All distances run from the motor's mounting face, along its shaft.

- Job: carry a servo motor's torque to the gear that turns a robot arm on its base.
- Motor: shaft 22 mm diameter, 45 mm long, M6 thread in its end. Key 6 mm wide, 2.5 mm proud, from 12.5 to 40.5 mm. A centring rim stands 6 mm off the face.
- Mating gear: 96 teeth, module 1.5, 20° pressure angle, centre 88.5 mm away, teeth from 66 to 82 mm.
- Lip seal 40 × 62 × 7 in the housing, from 13 to 20 mm, running on this part. It is fitted first; motor and this part then go in through it.
- Room: a 44 mm bore beyond the seal. A reducer face lies at 91 mm.
- Load: 9.55 N m at 3,000 rpm, 19 N m at peak, both directions.
- Grease on the gear side, dry at the motor.
- 500 a year.

The centre distance fixes 22 teeth: 2 × 88.5 / 1.5 − 96. Their tips measure 36 mm, so they pass the 40 mm seal. They run from 65 to 83 mm, 1 mm past the mating gear at each end.

At 19 N m the tooth force is 19 / 0.0165 = 1,150 N, about 145 MPa at the root (1,150 / (16 × 1.5 × 0.33)). 16MnCr5, hobbed and case hardened, gives hard flanks over a tough core.

The 40 mm hub is also the seal's track, so it is ground, as is the bore. A 1.5 mm chamfer leads it into the lip. The hub starts at 8 mm, clear of the motor's rim. Between hub and teeth, a 14 mm long neck of 28 mm diameter lies below the tooth roots and lets the hob run out.

The keyway ends in a 29 mm relief, where the slotting tool can finish its cut. A 6.6 mm hole takes an M6 screw into the shaft's end. With a 1 mm sealing ring its head ends at 90 mm, 1 mm short of the reducer.

CAD program (build123d, mm):

```python
"""J1 pinion."""

import math
from typing import NamedTuple
from build123d import *

TOOL_L = 112  # wrist centre to the face of the tool flange
NOSE_X = 223  # J3 to the elbow's front face
LEAD = 0.6  # lead-in of seats and spigots
FIT = 0.04  # taken off a spigot's diameter
PUSH = 0.02
CUT = Mode.SUBTRACT
ROOT_X = 285
ROOT_R = 80
ROOT_RIM = 81  # where the root's face ends, in a chamfer that runs out through the cast skin
ROOT_SPIGOT = (104, 5)


def up(z):
    return Pos(0, 0, z)


def polar(r, angle):
    return r * math.cos(math.radians(angle)), r * math.sin(math.radians(angle))


def circle_of(d, count, first=0):
    return [polar(d / 2, first + 360 * k / count) for k in range(count)]


def outline(*points):
    """A face through points (x, y) or (x, y, corner radius), counter-clockwise."""
    face = Face(Wire.make_polygon([p[:2] for p in points]))
    for x, y, radius in (p for p in points if len(p) > 2 and p[2]):
        face = face.fillet_2d(radius, [face.vertices().sort_by_distance((x, y, 0))[0]])
    return face


def oblong(x0, x1, y0, y1, radius=0):
    return outline((x0, y0, radius), (x1, y0, radius), (x1, y1, radius), (x0, y1, radius))


def half_section(*points):
    """Half of a round piece, through points (r, z) or (r, z, corner radius)."""
    return Plane.XZ * outline(*points)


def rod(d, z0, z1, x=0, y=0):
    return Solid.make_cylinder(d / 2, abs(z1 - z0), Plane((x, y, min(z0, z1))))


def prism(face, z0, z1):
    return Solid.extrude(up(z0) * face, (0, 0, z1 - z0))


class Motor(NamedTuple):
    """An AC servo motor: z = 0 on the flange's face, the shaft along +z, the key toward +x, the leads toward -x."""

    name: str
    rating: str
    grams: int
    side: int
    flange: int
    pilot: tuple  # diameter, height
    bolts: tuple  # circle, thread
    ends: tuple  # of stator, brake and encoder, behind the face
    rotor: tuple  # diameter, length
    shaft: tuple  # diameter, length, thread in its end
    key: tuple  # width, height above the shaft, length


LARGE = Motor("Large servo", "3 kW, 9.55 N m, 3000 rpm, with 24 V brake 16 N m", 12500, 130, 12, (110, 6), (145, 8), (158, 197, 245), (66, 110), (22, 45, 6),
              (6, 2.5, 28))
CORD, GROOVE = 2.5, (3.4, 2)  # the reducers' O-rings; width and depth of their grooves
PORT_RING = 11


class StrainWave(NamedTuple):
    """A hollow strain wave unit with its crossed roller bearing: z = 0 under the flange, z toward the output."""

    flange: tuple  # diameter, thickness
    case: tuple  # diameter, depth under the flange
    output: tuple  # diameter, face
    shaft: tuple  # bore, diameter
    hub: tuple  # diameter and depth of the input end


J4_UNIT = StrainWave((147, 11), (115, 32.5), (97, 25), (36, 44), (54, 39.5))
J5_UNIT = StrainWave((95, 8), (74, 25.5), (62, 19), (21, 26), (34, 31.5))
J6_END = 93
J6_OUT = 96
J6_OUT_D = 44
BELT_PITCH = 3
PULLEY_FACE = 10.5
PITCH_LINE = 0.38
PULLEY_GRIP = 12  # of a driven pulley, under its screws
TOOTH_SINK = 0.25


class Belt(NamedTuple):
    """Teeth of the motor's pulley, the reducer's pulley and the belt."""

    driver: int
    driven: int
    teeth: int

    @property
    def radii(self):
        return [n * BELT_PITCH / (2 * math.pi) for n in self[:2]]

    @property
    def centres(self):
        r1, r2 = self.radii
        runs = self.teeth * BELT_PITCH - math.pi * (r1 + r2)
        return (runs + math.sqrt(runs**2 - 8 * (r2 - r1) ** 2)) / 4

    @property
    def grooves(self):
        return circle_of(2 * (self.radii[1] - PITCH_LINE - TOOTH_SINK), self.driven, self.teeth % 2 * 180 / self.driven)


J4_BELT, J5_BELT = Belt(50, 66, 100), Belt(35, 42, 117)
MODULE, PINION_TEETH, WHEEL_TEETH, BACKLASH = 1.5, 22, 96, 0.08
WHEEL_FACE = 16
WHEEL_BORE = 64
WHEEL_PILOT = 72
WHEEL_SHOULDER = 19
J1_BEARING, J5_BEARING = (80, 100, 10), (60, 78, 10)  # bore, outside, width
WHEEL_SEAT = J1_BEARING[0] + 0.02
PINION_HUB, PINION_Z, PINION_NECK = 40, (8, 51, 65, 83), 28  # from the motor's face: hub, neck, teeth, end
J1_SLEEVE = (54, 60, 147, 98, 5)  # bore, outside, length, flange, its thickness
J4_SLEEVE = (27, 33, 101, 58, 4)
SLEEVE_NOSE = (56, 6)
STRIKER_D = 48
STRIKER_H = 52
STRIKER_SHANK = (40, 20)  # it sits in a bore of the turret, which takes the blow off the screw
COLLAR_FACE = NOSE_X + J4_UNIT.output[1]
COLLAR_SKIRT, COLLAR_WELL = (150, NOSE_X + 2), (96, 261)  # diameter, and where it starts
COLLAR_LEDGE = ROOT_X - ROOT_SPIGOT[1] - 1
SUPPORT_BORE, WRIST_BORE, SUPPORT_D, SUPPORT_Z = 48, 56, 73, (-3, 4, 11, 21.5, 27)  # spigot, flange, bearing, groove, end
TOOL_D = 58
TOOL_PILOT = (50, 6)
TOOL_RECESS = (25, 6)


def broken(*points):
    """Points (r, z) round a half section; a third number chamfers that corner."""
    out = []
    for before, point, after in zip(points[-1:] + points[:-1], points, points[1:] + points[:1]):
        here = Vector(point[:2])
        cuts = [here + (Vector(other[:2]) - here).normalized() * point[2] for other in (before, after)] if len(point) > 2 else [here]
        out += [(round(p.X, 3), round(p.Y, 3)) for p in cuts]
    return out


def tip_r(teeth):
    return MODULE * (teeth + 2) / 2


def tooth_gaps(teeth, z0, z1):
    """What the hob takes from a blank: involute flanks of 20 degrees, a tooth on +x."""
    pitch_r = MODULE * teeth / 2
    base_r, root_r = pitch_r * math.cos(math.radians(20)), pitch_r - 1.25 * MODULE

    def flank(r, side):
        rolled = [math.tan(a) - a for a in (math.acos(min(base_r / r, 1)), math.radians(20))]
        return polar(r, side * math.degrees((math.pi * MODULE / 2 + BACKLASH) / (2 * pitch_r) + rolled[0] - rolled[1]))

    low, high = max(base_r, root_r + 0.2), tip_r(teeth) + 0.2
    edges = [Edge.make_three_point_arc(flank(low, side), flank(pitch_r, side), flank(high, side)) for side in (1, -1)]
    edges += Wire.make_polygon([flank(low, 1), flank(root_r, 0.8), flank(root_r, -0.8), flank(low, -1)], close=False).edges()
    gap = prism(Face(Wire([*edges, Edge.make_line(flank(high, 1), flank(high, -1))])), z0, z1)
    return [Rot(0, 0, 360 * (k + 0.5) / teeth) * gap for k in range(teeth)]


def keyway(motor, z0, z1):
    return prism(oblong(0, motor.shaft[0] / 2 + motor.key[1] + 0.3, -motor.key[0] / 2, motor.key[0] / 2), z0, z1)


def sleeve_profile(bore, d, length, flange, thick, nose=None):
    r = (d - FIT) / 2
    tip = [(bore / 2, -length, 0.5), (nose[0] / 2, -length), (r, nose[1] - length)] if nose else [(bore / 2, -length, 1), (r, -length, 1)]
    return broken(*tip, (r, 0), (flange / 2, 0), (flange / 2, thick, 0.5), (bore / 2, thick, 1.5))


def pulley_profile(belt, unit):
    bore, pilot, tips = unit.shaft[0] / 2, unit.hub[0] / 2, round(belt.radii[1] - PITCH_LINE, 2)
    hub = math.floor(tips - 2)
    return broken((bore, 0), (pilot, 0), (pilot, -3, LEAD), (round(tips + 2.5), -3), (round(tips + 2.5), 0), (tips, 0), (tips, PULLEY_FACE), (hub, PULLEY_FACE),
                  (hub, PULLEY_GRIP), (bore, PULLEY_GRIP))


PROFILES = {
    "Centre gear": broken((WHEEL_BORE / 2, 4), (WHEEL_PILOT / 2, 4), (WHEEL_PILOT / 2, 0, LEAD), (tip_r(WHEEL_TEETH), 0), (tip_r(WHEEL_TEETH), WHEEL_FACE),
                          (43, WHEEL_FACE, 1), (43, WHEEL_SHOULDER),
                          (WHEEL_SEAT / 2, WHEEL_SHOULDER), (WHEEL_SEAT / 2, WHEEL_SHOULDER + J1_BEARING[2], LEAD),
                          (WHEEL_BORE / 2, WHEEL_SHOULDER + J1_BEARING[2])),
    "J1 pinion": broken((3.3, LARGE.shaft[1]), (LARGE.shaft[0] / 2, LARGE.shaft[1]), (LARGE.shaft[0] / 2, PINION_Z[0], LEAD),
                        (PINION_HUB / 2, PINION_Z[0], LEAD), (PINION_HUB / 2, PINION_Z[1], 1.5),
                        (PINION_NECK / 2, PINION_Z[1]), (PINION_NECK / 2, PINION_Z[2]), (tip_r(PINION_TEETH), PINION_Z[2]), (tip_r(PINION_TEETH), PINION_Z[3]),
                        (3.3, PINION_Z[3])),
    "J1 cable sleeve": sleeve_profile(*J1_SLEEVE, SLEEVE_NOSE),
    "J4 cable sleeve": sleeve_profile(*J4_SLEEVE),
    "Stop striker": broken((6.5, -STRIKER_SHANK[1]), ((STRIKER_SHANK[0] - FIT) / 2, -STRIKER_SHANK[1], 1), ((STRIKER_SHANK[0] - FIT) / 2, 10),
                           (STRIKER_D / 2, 10), (STRIKER_D / 2, STRIKER_H, 2), (6.5, STRIKER_H)),
    "J4 collar": broken((J4_SLEEVE[1] / 2 + 0.1, COLLAR_FACE), (J4_UNIT.output[0] / 2, COLLAR_FACE), (J4_UNIT.output[0] / 2, COLLAR_FACE - 2, LEAD),
                        (COLLAR_SKIRT[0] / 2, COLLAR_FACE - 2), (COLLAR_SKIRT[0] / 2, COLLAR_SKIRT[1], LEAD), (ROOT_R, COLLAR_SKIRT[1], 1),
                        (ROOT_R, ROOT_X, 1), (ROOT_SPIGOT[0] / 2, ROOT_X, LEAD), (ROOT_SPIGOT[0] / 2, COLLAR_LEDGE), (COLLAR_WELL[0] / 2, COLLAR_LEDGE),
                        (COLLAR_WELL[0] / 2, COLLAR_WELL[1]), (J4_SLEEVE[1] / 2 + 0.1, COLLAR_WELL[1], LEAD)),
    "Forearm": broken((0, ROOT_X - ROOT_SPIGOT[1]), ((ROOT_SPIGOT[0] - FIT) / 2, ROOT_X - ROOT_SPIGOT[1], LEAD), ((ROOT_SPIGOT[0] - FIT) / 2, ROOT_X),
                      (ROOT_RIM, ROOT_X), (2 * ROOT_RIM, ROOT_X + ROOT_RIM), (2 * ROOT_RIM, 1300), (0, 1300)),  # what the lathe leaves of the casting
    "J4 driven pulley": pulley_profile(J4_BELT, J4_UNIT),
    "J5 driven pulley": pulley_profile(J5_BELT, J5_UNIT),
    "J5 support ring": broken((SUPPORT_BORE / 2, SUPPORT_Z[0], 1), ((WRIST_BORE - FIT) / 2, SUPPORT_Z[0], LEAD), ((WRIST_BORE - FIT) / 2, 0),
                              (SUPPORT_D / 2, 0), (SUPPORT_D / 2, SUPPORT_Z[1]),
                              ((J5_BEARING[0] - PUSH) / 2, SUPPORT_Z[1]), ((J5_BEARING[0] - PUSH) / 2, SUPPORT_Z[4], 1),
                              (SUPPORT_BORE / 2, SUPPORT_Z[4], 2)),
    "Tool flange": broken((0, J6_OUT + GROOVE[1] - TOOL_L), (PORT_RING / 2 + CORD, J6_OUT + GROOVE[1] - TOOL_L), (PORT_RING / 2 + CORD, J6_OUT - TOOL_L),
                          (J6_OUT_D / 2, J6_OUT - TOOL_L), (J6_OUT_D / 2, J6_END + 1 - TOOL_L, LEAD), (TOOL_D / 2, J6_END + 1 - TOOL_L, 0.5),
                          (TOOL_D / 2, -TOOL_PILOT[1], 1), ((TOOL_PILOT[0] - FIT) / 2, -TOOL_PILOT[1]), ((TOOL_PILOT[0] - FIT) / 2, 0, LEAD),
                          (TOOL_RECESS[0] / 2, 0, LEAD), (TOOL_RECESS[0] / 2, -TOOL_RECESS[1]), (0, -TOOL_RECESS[1])),
}
KEYWAY_END, KEYWAY_RELIEF = 41, 29

with BuildPart() as pinion:
    revolve(half_section(*PROFILES["J1 pinion"]))
    add(rod(KEYWAY_RELIEF, KEYWAY_END, LARGE.shaft[1]), mode=CUT)
    add(keyway(LARGE, PINION_Z[0], KEYWAY_END), mode=CUT)
    add(tooth_gaps(PINION_TEETH, PINION_Z[2] - 1, PINION_Z[3] + 1), mode=CUT)

result = pinion.part
```
